- Holds a round sensor board over a magnet on the end of a motor shaft.
- Datum: the shaft's axis and the shield's outer face.
- Shield: flat, with a 32 mm bore, chamfered 0.5 mm at its edge, and three M3 threads on a 41 mm circle, at 30°, 150° and 270°.
- Magnet holder: 12 mm across, turning at 1500 rpm, its end 7.5 mm above the face. The shaft behind it is 20 mm across and ends 1 mm above the face.
- Board: 52 mm across, 1.6 thick, with 3.2 mm holes on the same circle. It must stand 2.5 mm above the magnet, with room for parts on its underside.
- A steel cup, 64.4 mm inside, covers everything.
- About 90 °C at rated load. 12,000 pieces are needed each year.

The board's face has to lie 10 mm above the shield and on the shaft's axis, at 90 °C. PBT-GF30 keeps its size there, and moulding gives both seats in one piece.

It is a shallow dish 52 mm across and 10 high. A spigot of 31.88 mm drops 2.5 mm into the shield's bore and centres it. Its own bore, about 28 mm, clears the turning shaft by 4 mm all round, and the holder by 8 mm. The 0.5 mm radius at the spigot's root lies in the chamfer of the shield's bore.

Floor and outer wall are about 2 mm thick. Between them the dish is open 8 mm deep, which leaves the room under the board. Three 7.4 mm bosses rise to the rim. The board's screws pass through them into the shield, so one set of screws clamps both, and the bosses stand under the screws' heads, so that the clamping force squeezes the board there but does not bend it. The rim sets only the board's height. The screws place it on the axis, with 0.1 mm of play to each side in its holes.

The model, in CadQuery:

```python
"""Encoder carrier."""

import math
import cadquery as cq

CLEAR = {3: 3.4, 4: 4.5, 5: 5.5, 8: 9}
SHIELD_BORE = 32
CARRIER_D, CARRIER_H, CARRIER_WALL, CARRIER_CIRCLE, CARRIER_BOSS_D = 52, 10, 2, 41, 7.4


def polar(radius, degrees):
    return radius * math.cos(math.radians(degrees)), radius * math.sin(math.radians(degrees))


def circle_of(diameter, count, start=0):
    return [polar(diameter / 2, start + 360 * k / count) for k in range(count)]


CARRIER_SCREWS = circle_of(CARRIER_CIRCLE, 3, 30)


def hollow_outline(plane, radius, corner):
    """A disc less the three screw bosses, its corners rounded."""
    screw, boss = CARRIER_CIRCLE / 2, CARRIER_BOSS_D / 2
    # the corner arcs touch the rim from inside and the boss from outside
    centre = radius - corner
    turn = math.acos((centre**2 + screw**2 - (boss + corner) ** 2) / (2 * centre * screw))
    share = boss / (boss + corner)
    x = screw + share * (centre * math.cos(turn) - screw)
    y = share * centre * math.sin(turn)
    touch, touch_turn = math.hypot(x, y), math.degrees(math.atan2(y, x))
    turn = math.degrees(turn)

    outline = plane.moveTo(*polar(radius, 30 - 120 + turn))
    for angle in (30, 150, 270):
        outline = (
            outline.threePointArc(polar(radius, angle - 60), polar(radius, angle - turn))
            .tangentArcPoint(polar(touch, angle - touch_turn), relative=False)
            .threePointArc(polar(screw - boss, angle), polar(touch, angle + touch_turn))
            .tangentArcPoint(polar(radius, angle + turn), relative=False)
        )
    return outline.close()


r, pilot = CARRIER_D / 2, SHIELD_BORE / 2 - 0.06
blend = CARRIER_WALL / 4

carrier = (
    cq.Workplane("XZ")
    .moveTo(pilot - CARRIER_WALL, -2.5)
    .lineTo(pilot - 0.4, -2.5)
    .lineTo(pilot, -2)
    .lineTo(pilot, -blend)
    .tangentArcPoint((blend, blend))
    .lineTo(r, 0)
    .lineTo(r - 0.15, CARRIER_H)
    .lineTo(pilot - CARRIER_WALL + 0.3, CARRIER_H)
    .close()
    .revolve(360, (0, 0, 0), (0, 1, 0))
)

# What a die leaves hollow: it narrows with the draft toward a floor with rounded corners.
pocket = (
    hollow_outline(
        cq.Workplane("XY", origin=(0, 0, CARRIER_H)),
        r - CARRIER_WALL + 0.15,
        CARRIER_WALL / 2 + 0.3,
    )
    .extrude(CARRIER_WALL - CARRIER_H, taper=1)
    .faces("<Z")
    .edges()
    .fillet(CARRIER_WALL / 2)
)

screw_hole = cq.Solid.makeCone(CLEAR[3] / 2 - 0.05, CLEAR[3] / 2 + 0.1, CARRIER_H)
screw_holes = cq.Workplane("XY").pushPoints(CARRIER_SCREWS).eachpoint(lambda loc: screw_hole.moved(loc))

result = carrier.cut(pocket).cut(screw_holes)
```
